Under the left rear corner of a slide stainer's acrylic hood, one piece must tie together hinge, hood and gas spring, and stop the hood when it has opened by 75°. From the middle of the hinge pin, with x outward, y back and z up while the hood is shut, the acrylic's underside is at z = -11, M5 screws come down through it at x = ±18, y = -18 and at x = -30 and 50, y = -110, and the spring's M6 ball stud sits at x = 76, y = -62, z = -36, with 150 N acting 9 mm inboard of its seat. With the hood open, a fixed stop offers its rear edge at y = -42, z = -71, and takes up to 208 N: 40 N by hand and 15 N by the gas springs, both at a pull bar 536 mm from the pin, shared by two stops. Behind the pin, only x = 62 to 88 is free below the roof; 200 a year, in solvent vapour.

The bracket is an angle of 3 mm stainless 304, which needs no paint in the vapour. Its top plate, 124 × 120 mm, lies under the acrylic and spans all four screws. Clinch nuts in 6.4 mm holes take them, so the joint tightens from above.

The 37 mm leg carries the ball stud. The spring acts 49 mm outside the nearest hinge screw: 150 N × 49 mm = 7.4 N·m. The plate's section there, less one nut hole, has 113.6 × 3² / 6 = 170 mm³, so it sees about 43 MPa.

A tail 20 mm wide runs back from the leg, in the same plane, through the free gap under the roof. As the hood opens, the tail swings down and forward until its edge meets the stop. There 208 N × 65 mm = 13.5 N·m on 3 × 20² / 6 = 200 mm³ gives 68 MPa. Leg and tail are one laser-cut outline, so the stop needs no extra part or weld, and tumbling takes off the sharp edges.

The model, in CadQuery:

```python
"""Left hood bracket, placed as with the hood shut.

x runs right from the cabinet's middle, y back from its front panel, z up from the bench.
The middle of the left hinge pin is at (-450, 400, 711), and outward is -x.
"""

import cadquery as cq

TOP = 705
HOOD_T = 5
HOOD_OPEN = 75
HINGE_X, HINGE_Y, HINGE_Z, HINGE_PITCH = 450, 400, TOP + 6, 36
STRUT_X, STRUT_TOP = 526, (338, 675)  # ball studs
STOP_Y, STOP_Z = 358, 640  # where the open hood's brackets meet their stops
MAST_T = 3
BOTH = (-1, 1)

HOOD_HINGE_SCREWS = [(HINGE_X + i * HINGE_PITCH / 2, HINGE_Y - HINGE_PITCH / 2) for i in BOTH]
HOOD_SCREWS = [(x, 290) for x in (420, 500)]
CLINCH = {3: (4.2, 6.3, 1.5), 4: (5.4, 7.9, 2), 5: (6.4, 8.7, 2)}


def make_right_hood_bracket():
    under = TOP - HOOD_T
    outer, inner = STRUT_X + MAST_T, under - MAST_T
    r = 4
    bend_x, bend_z = STRUT_X - r, inner - r
    foot = STRUT_TOP[1] - 12
    start, end = 275, HINGE_Y - 5

    sheet = (
        cq.Workplane("XZ", origin=(0, start, 0))
        .moveTo(outer, foot)
        .lineTo(outer, bend_z)
        .tangentArcPoint((bend_x, under), relative=False)
        .lineTo(405, under)
        .lineTo(405, inner)
        .lineTo(bend_x, inner)
        .tangentArcPoint((STRUT_X, bend_z), relative=False)
        .lineTo(STRUT_X, foot)
        .close()
        .extrude(start - end)
    )

    tail = (
        cq.Workplane("YZ", origin=(STRUT_X, 0, 0))
        .polyline([
            (STOP_Y, STOP_Z - 14),
            (STOP_Y + 20, STOP_Z - 14),
            (STOP_Y + 20, HINGE_Z + 4),
            (STOP_Y, HINGE_Z + 4),
        ])  # as it hangs when open
        .close()
        .extrude(MAST_T)
        .edges("|X")
        .edges("<Z")
        .fillet(3)
        .rotate((0, HINGE_Y, HINGE_Z), (1, HINGE_Y, HINGE_Z), HOOD_OPEN)
    )

    nut_holes = (
        cq.Workplane("XY", origin=(0, 0, inner))
        .pushPoints(HOOD_HINGE_SCREWS + HOOD_SCREWS)
        .circle(CLINCH[5][0] / 2)
        .extrude(12)
    )
    strut_hole = (
        cq.Workplane("YZ", origin=(STRUT_X, 0, 0))
        .moveTo(*STRUT_TOP)
        .circle(6.5 / 2)
        .extrude(12)
    )
    return sheet.union(tail).cut(nut_holes).cut(strut_hole)


result = make_right_hood_bracket().mirror("YZ")
```
